- Presses a rubber side seal evenly against the wall of a sweeper's roller housing.
- The seal is 171 mm long and 2 mm thick, and hangs from 32.5 mm above the floor down to 2 mm.
- Three M4 threads in the wall, 55 mm apart, lie 27 mm above the floor; the middle one is at the middle of the seal. The screws are M4 × 8 with 7.6 mm heads.
- The wall's lower edge is 20 mm above the floor.
- Just outside the seal, a swinging plate comes down to about 35 mm above the floor.
- The rubber is brushed by grit, and is changed when worn.
- 400 a year.

Three screws alone would let the rubber gape between them, so a stiff strip has to bridge 55 mm. Flat 2 mm aluminium 5052 does that, won't rust among the grit, and is laser cut without any tool. Tumbling takes off the burrs that would cut the rubber.

The height is the tight dimension. At 11 mm, centred on the screws, the strip reaches from 21.5 to 32.5 mm above the floor. Its top is level with the rubber's and stays under the swinging plate, and its bottom still has the wall behind it. The 4.5 mm holes leave 3.25 mm of metal on each side.

It is 152 mm long, which carries the clamping 21 mm past the end screws and leaves 9.5 mm of rubber free at each end to flex against its neighbours. The corners are rounded to 2 mm.

The model, in CadQuery:

```python
"""Seal strip. The origin is on the middle screw, 27 above the floor; y points up, and the face at z = 0 lies on the rubber."""

import cadquery as cq

T = 2  # aluminium sheet
SEAL_SCREW_Y = (-35, 20, 75)


def seal_screws():
    return [(y - SEAL_SCREW_Y[1], 0) for y in SEAL_SCREW_Y]


u0 = -76
u1 = 76
v0 = -5.5
v1 = 5.5
t = T
screws = seal_screws()
d = 4.5

result = (
    cq.Workplane("XY")
    .moveTo((u0 + u1) / 2, (v0 + v1) / 2)
    .rect(u1 - u0, v1 - v0)
    .extrude(t)
    .edges("|Z")
    .fillet(2)
    .faces(">Z")
    .workplane(origin=(0, 0, 0))
    .pushPoints(screws)
    .hole(d)
)
```
